- Right-hand wall of a telescope's turning base. It holds up one end of the axis on which the tube tilts.
- Datum: middle of the wall's lower edge; x forward, heights upward.
- The wall stands on a floor 368 mm deep and 36 mm thick. Three 4 × 60 mm screws come up through it at x = −140, 0 and 140.
- A front wall 18 mm thick covers the front edge up to a height of 332 mm, with 4 × 50 mm screws at heights 50, 175 and 300.
- On the inner face sits a support board, 18 mm thick and 267 mm wide, centred at x = 25.4 and reaching from 231 to 536 mm high. Its four 4 × 30 mm screws come from inside at x = 25.4 ± 100, heights 265 and 370.
- Load on the support: 90 N downward, 18 mm inboard of the wall's middle, plus 10 N sideways at 550 mm height.
- Dewy nights, shed storage. 50 a year.

Stiff joints matter more here than strength. The two loads bend the wall by 90 × 0.018 + 10 × 0.55 = 7.1 N m. Over a section 368 mm wide and 18 mm thick that is under 0.4 MPa, so plain 18 mm plywood does, routed and varnished, with the edge holes drilled in a jig.

The depth of 368 mm matches the floor. The height of 400 mm carries the wall 30 mm past the upper support screws and gives the support board 169 mm of glued overlap.

All pilot holes are 2.8 mm. Those in the inner face are 12.5 mm deep, so they don't break through. Those in the front edge are 32.5 mm deep and those in the lower edge 24.5 mm, each half a millimetre past the screw's tip. They run in the middle of the thickness, with 7.6 mm of wood on either side.

The model, in CadQuery:

```python
"""Right side. Here x runs backward, against the brief's x; y is the height, and the inner face lies at z = PLY."""

import cadquery as cq

INCH = 25.4
PLY = 18  # plywood sold as 3/4 in
PILOT = 2.8
FACE_SCREW = 30
EDGE_SCREW = 50
SIDE_SCREW = 60
BOARD_W, BOARD_D = 15.75 * INCH, 14.5 * INCH
PIVOT_AHEAD = INCH  # of the board centres
SIDE_H = BOARD_W
AXIS_H = 550  # tilt axis over the rocker floor: the tail still clears it with the tube set back 25
CRADLE_SCREWS = [(x, y) for x in (-100, 100) for y in (-180, -285)]  # from the axis
SIDE_SCREWS = (-140, 0, 140)  # along a side
FRONT_SCREWS_UP = (50, 175, 300)


def pilot_depth(screw, through):
    return screw - through + 0.5


def side_pilots(front):
    """Pilot holes of a rocker side: in its inner face, its front edge and its lower edge. front: +1 or -1 along x."""
    return ([(front * PIVOT_AHEAD + x, AXIS_H + y) for x, y in CRADLE_SCREWS],
            [(y, 0) for y in FRONT_SCREWS_UP],
            [(x, 0) for x in SIDE_SCREWS])


front = -1

in_face, in_front, in_foot = side_pilots(front)
front_edge = cq.Plane(origin=(front * BOARD_D / 2, 0, PLY / 2), xDir=(0, 1, 0), normal=(front, 0, 0))

side = (
    cq.Workplane("XY")
    .box(BOARD_D, SIDE_H, PLY, centered=(True, False, False))
    .copyWorkplane(cq.Workplane("XY", origin=(0, 0, PLY)))
    .pushPoints(in_face)
    .hole(PILOT, pilot_depth(FACE_SCREW, PLY))
    .copyWorkplane(cq.Workplane(front_edge))
    .pushPoints(in_front)
    .hole(PILOT, pilot_depth(EDGE_SCREW, PLY))
    .copyWorkplane(cq.Workplane("XZ", origin=(0, 0, PLY / 2)))
    .pushPoints(in_foot)
    .hole(PILOT, pilot_depth(SIDE_SCREW, 2 * PLY))
)

result = side
```
